A small solar panel has to be held flat on top of a narrow plastic strip that turns about an upright shaft. This piece joins the two.

- Panel: 25 mm along the strip, 30 mm across it, 2.8 g, with a flat glass-fibre back. Its centre is 19 mm from the shaft.
- Two solder joints stand 0.6 mm out of the panel's back. Their nearest edge is 9.5 mm from the panel's centre, across the strip. They must stay uncovered.
- Strip: 15 mm wide, ABS. Slots and holes leave about a quarter of its face open. It bows by about 0.04 mm over 20 mm.
- A second such strip, 1.2 mm thick, is lapped with it at the shaft and carries a panel of its own. On the lower strip, the upper one's end reaches 7.5 mm from the shaft, 1 mm under the panel's inner end. The panel must not rest on it.
- Load: the panel's weight, and about 0.03 N outward at 3.9 turns a second.
- Fitted by hand, without clamps or waiting time.
- Sun, dry, up to 50 °C.
- 100,000 pieces a year.

Screws would need holes in the panel, and liquid glue would run through the strip's openings and need time to set. Double-sided foam tape sticks at once, and it gives enough to follow the strip's slight bow under a stiff board.

The pad is 20 x 14 mm. That stays within the 15 mm strip, so no sticky edge is exposed, and it ends 2.5 mm short of the solder joints. Along the strip it stops 2.5 mm inside each end of the panel.

With a quarter of the strip's face open, some 210 mm² still sticks. The outward pull of 0.03 N spread over that is about 0.00014 MPa, so the area is ample. Hold after long heating in the sun remains to be tested.

The foam is 1.5 mm thick, which holds the panel 0.3 mm above the upper strip's 1.2 mm end. Foam of 1 mm would be too thin. Pads are cut from the roll on a steel-rule die, one a stroke, with 0.5 mm corner radii.

The model, in FreeCAD:

```python
"""Tape pad."""

import FreeCAD as App
import Part
from FreeCAD import Vector

TAPE_L, TAPE_W, TAPE_T, TAPE_CORNER = 20, 14, 1.5, 0.5

pad = Part.makeBox(TAPE_L, TAPE_W, TAPE_T, Vector(-TAPE_L / 2, -TAPE_W / 2, 0))
corners = [
    e for e in pad.Edges
    if e.BoundBox.ZLength > TAPE_T / 2
]
pad = pad.makeFillet(TAPE_CORNER, corners)

result = pad
Part.show(result)
```
